- Lid over the electronics of an outdoor drone. It also carries a small compass dome.
- Datum: centre of the deck opening, which measures 196 x 340 with 20 mm corners.
- M3 nuts in the deck at x ±105.5, y 0, ±80, ±160, and at (±40, ±177.5).
- A foam seal with 6 mm spacers round the screws holds the lid 2 mm above the deck.
- Three M4 pillars for the dome, on a 22 mm radius round (0, 70), one of them towards +y.
- The compass cable passes at (0, 70) in a grommet for an 8 mm hole and a 2 mm panel.
- Bare 44 V terminals lie below.
- Load: the dome's weight and a hand leaning on the lid.
- 100 a year.

A metal lid that slips from the hand could fall on the bare terminals, so I choose an insulator: phenolic laminate, routed from sheet. It is 2 mm thick, as the grommet requires.

The lid measures 226 x 370 mm and overlaps the opening by 15 mm all round. The screw row runs along the middle of that band, 7.5 mm from the edge, so the foam is pressed on both sides of each screw. The screws stand no more than 80 mm apart along each side, which limits how far the lid can bow up between them.

The dome's three pillar holes are 4.5 mm, with the cable's hole in their middle. Every hole goes straight through, so one routing set-up finishes the part.

The part in CadQuery (millimetres):

```python
"""Hatch."""

import math
import cadquery as cq

CLEAR = {2: 2.4, 3: 3.4, 4: 4.5}  # clearance holes
PANEL_T = 2
HATCH = (226, 370, 20)
HATCH_SCREWS = [(sx * 105.5, y) for sx in (1, -1) for y in (-160, -80, 0, 80, 160)] + [(x, sy * 177.5) for sy in (1, -1) for x in (-40, 40)]
SMALL_GROMMET = (8, 3)
DOME_Y = 70
DOME_POST_R = 22


def circle_of(radius, count, start=0):
    return [(radius * math.cos(math.radians(start + 360 * k / count)), radius * math.sin(math.radians(start + 360 * k / count))) for k in range(count)]


def moved(points, by):
    return [(x + by[0], y + by[1]) for x, y in points]


DOME_POSTS = circle_of(DOME_POST_R, 3, 90)

width, height, corner_r = HATCH

result = (
    cq.Workplane("XY")
    .rect(width, height)
    .extrude(PANEL_T)
    .edges("|Z")
    .fillet(corner_r)
    .faces(">Z")
    .workplane(origin=(0, 0, PANEL_T))
    .tag("top")
    .pushPoints(HATCH_SCREWS)
    .hole(CLEAR[3])
    .workplaneFromTagged("top")
    .pushPoints(moved(DOME_POSTS, (0, DOME_Y)))
    .hole(CLEAR[4])
    .workplaneFromTagged("top")
    .pushPoints([(0, DOME_Y)])
    .hole(SMALL_GROMMET[0])
)
```
